Inside a robot's drive unit an 8 mm shaft must be joined in line to a servomotor, to carry 1.9 Nm at 4,730 rpm while heat moves the shaft's end by 0.2 mm along its axis. Taking the motor's flange as datum, its 14 mm shaft ends at 30, with a fitted key 5 wide and 2 proud from 8 to 28; the driven shaft begins at 32 and has a 3 mm cross hole at 39. There is room from 3 to 49 in a bore of 54, the motor must plug in blind, grease can be brought through the housing at 22, and 2,500 are needed a year.

One side has to be fixed and the other free to slide. I pin the sleeve to the 8 mm shaft through its cross hole and let the motor's keyed shaft slide in the other bore, 14.03 mm. The keyway is open toward the motor, so the motor plugs in once the key is lined up.

C45 steel stands the rubbing of the key. The sleeve is turned, 28 across and 32 long, from 14 to 46 on the datum. Both bores are cut in one chucking, since any offset between them would shake the thin shaft.

The peak torque puts 1.9 / 0.008 = 240 N on each shear plane of a 3 mm pin, about 34 MPa. The key reaches 14 mm into its keyway. A 3 mm hole at 22 leads grease into the keyway, opposite the opening in the housing.

In a plain bore the keyway couldn't be slotted: it would end at 29 in solid metal, 2 mm short of the bore's floor, and the tool would have nowhere to run out. So the bore has a recess 20 across from 28 to 31, turned in the same chucking; the keyway's corners reach 19.3 across. The recess begins where the key ends, so it costs the key no bearing.

The part in CadQuery (millimetres):

```python
"""Coupling. z = 0 is its end on the driven shaft, 46 from the motor's flange; z points toward the motor."""

import cadquery as cq

LEAD_IN = 0.5
KEY_PLAY = 0.3
PIN_D = 3  # coiled spring pins ISO 8750
WRIST_MOTOR_SHAFT_D, WRIST_MOTOR_KEY_W, WRIST_MOTOR_KEY_UP = 14, 5, 2  # keys DIN 6885 A
A6_SHAFT_D = 8

# pinned to the A6 shaft; a recess where the keyway runs out; bore F7, which slides on the motor's keyed shaft
COUPLING_D, COUPLING_L = 28, 32
RECESS_D, RECESS_Z0, RECESS_Z1 = 20, 15, 18
COUPLING_PIN, COUPLING_GREASE = 7, 24

r = COUPLING_D / 2
shaft_r = A6_SHAFT_D / 2
recess_r = RECESS_D / 2
motor_r = (WRIST_MOTOR_SHAFT_D + 0.03) / 2

# The (radius, z) points of the outside, then of the bore from the motor's end down, with every standing edge chamfered.
profile = [
    (r - LEAD_IN, 0),
    (r, LEAD_IN),
    (r, COUPLING_L - LEAD_IN),
    (r - LEAD_IN, COUPLING_L),
    (motor_r + LEAD_IN, COUPLING_L),
    (motor_r, COUPLING_L - LEAD_IN),
    (motor_r, RECESS_Z1 + LEAD_IN),
    (motor_r + LEAD_IN, RECESS_Z1),
    (recess_r, RECESS_Z1),
    (recess_r, RECESS_Z0),
    (shaft_r + LEAD_IN, RECESS_Z0),
    (shaft_r, RECESS_Z0 - LEAD_IN),
    (shaft_r, LEAD_IN),
    (shaft_r + LEAD_IN, 0),
]
body = cq.Workplane("XZ").polyline(profile).close().revolve(360, (0, 0), (0, 1))

# cross pin
pin_hole = cq.Workplane("YZ", origin=(-r, 0, COUPLING_PIN)).circle(PIN_D / 2).extrude(2 * r)

# grease way to the key
grease_way = cq.Workplane("YZ", origin=(r, 0, COUPLING_GREASE)).circle(3 / 2).extrude(-9)

# keyway on the bore's +x side
key_top = WRIST_MOTOR_SHAFT_D / 2 + WRIST_MOTOR_KEY_UP + KEY_PLAY
keyway = (
    cq.Workplane("XY", origin=(0, 0, COUPLING_L))
    .center(key_top / 2, 0)
    .rect(key_top, WRIST_MOTOR_KEY_W)
    .extrude(-15)
)

result = body.cut(pin_hole).cut(grease_way).cut(keyway)
```
